The line width of a marking robot is set by sliding two arms along a rod. At the narrowest line, 50 mm, each arm has to meet a fixed stop, so that the operator needs no ruler.

Datum: the middle of the line, measured along the rod.

1. The rod is stainless and ground, 9.96 mm across.
2. A lever is fixed on the rod, with its flank 8 mm from the middle.
3. The arm's inner face must stop 34 mm from the middle. The arm is 20 mm wide where it meets the stop.
4. The stop stays in place when the arm slides away, and must not mark the rod.
5. It may take 100 N along the rod if a disc is struck.
6. A second rod runs parallel, 34 mm away. Keep within 20 mm of the first rod's axis.
7. Order quantity: 300 a year, for use among paint and grit.

A plain sleeve between lever and arm sets the distance by its length alone: 34 − 8 = 26 mm. It rests against the lever, so a blow on the arm goes into the lever and not into the sleeve's grip.

The sleeve only has to grip well enough to stay put. I ream its bore to 9.9 mm, a press of 0.06 mm on the rod. Acetal gives way to that, slides on by hand press and leaves the ground surface unmarked.

The outside is 16 mm, which fits within the arm's 20 mm width and gives a 3 mm wall. The end face then has 124 mm², so 100 N presses with only 0.8 MPa.

It is turned from acetal rod and faced to length. There are no screws or grooves in which paint could collect.

The part in FreeCAD (millimetres):

```python
"""Stop sleeve. Stops an arm at the narrowest line. z runs along the rod; z = 0 is the end against the lever, 8 mm from the middle of the line"""

import FreeCAD as App
import Part
from FreeCAD import Vector

LINE_RANGE = (50, 150)
ARM_T = 8
ARM_BOSS_T = 18
LEVER_T = 16
ROD_D = 10
DISC_T = 3
DISC_GAP = 3
BEARING = (8, 19, 6)
BEARING_GAP = 4
BEARING_STACK = 2 * BEARING[2] + BEARING_GAP
ARM_OFF = DISC_T + DISC_GAP + BEARING_STACK - ARM_BOSS_T / 2  # from a disc's inner face to the middle of its arm
COLLAR_D = 16
SLEEVE_L, SLEEVE_BORE = LINE_RANGE[0] / 2 + ARM_OFF - ARM_T / 2 - LEVER_T / 2, ROD_D - 0.1

sleeve = Part.makeCylinder(COLLAR_D / 2, SLEEVE_L)
sleeve = sleeve.cut(Part.makeCylinder(SLEEVE_BORE / 2, SLEEVE_L + 2, Vector(0, 0, -1)))

result = sleeve
Part.show(result)
```
